Through the hollow shaft of a robot drive run up to four leads of 4 mm, all with 48 V in them. They need a lining that turns with the joint while the steel shaft spins round it at 3,000 rpm.

Measure inward from the output flange's outer face. The lining is bonded in the flange, in a 20.25 mm bore from 0 to 11. A felt ring for a 20 mm tube rubs on it at 25. The shaft, bore 22 mm, runs from 24 to 111. A plain bearing of 20.25 mm steadies the lining at 115, and a code ring with the same bore is clamped on it by three small set screws from 119 to 123. A fixed grommet begins at 124.6. Outside the flange face there is free room.

The leads are threaded with their plugs on; the largest plug is 11.8 x 5.2 mm. There are two such drives in each arm, 800 a year in all.

It carries almost no load, but it lies between 48 V leads and a spinning steel shaft. Phenolic laminate tube insulates, so a chafed lead doesn't make the shaft live. It is a stock size, sawn to length, with the ends tumbled smooth for the leads.

The outside is 20 mm, which suits the felt ring and leaves 1 mm all round to the shaft. Stock varies by ±0.2 mm and still enters the 20.25 mm bores; epoxy in the flange takes up what is left. It must set with the tube on a mandrel that centres it on the flange and holds it square. The thinnest tube has 0.45 mm of play in a seat 11 mm long, so left to itself it could lean by 0.45 / 11 x 105.5 = 4.3 mm at the shaft's far end, and rub there. The wall of 1.5 mm leaves a 17 mm bore. The largest plug is √(11.8² + 5.2²) = 12.9 mm across its corners, so it passes, also beside three leads that are already in.

The length is 125 mm. The tube stands 2 mm out of the flange and ends at 123, level with the back of the code ring and 1.6 mm short of the fixed grommet.

The part in CadQuery (millimetres):

```python
"""Large cable tube. z = 0 is its outer end, 2 mm outside the flange's outer face; inward is -z."""

import cadquery as cq

tube, tube_wall, tube_length = 20, 1.5, 125

result = (
    cq.Workplane("XY")
    .circle(tube / 2)
    .circle(tube / 2 - tube_wall)
    .extrude(-tube_length)
)
```
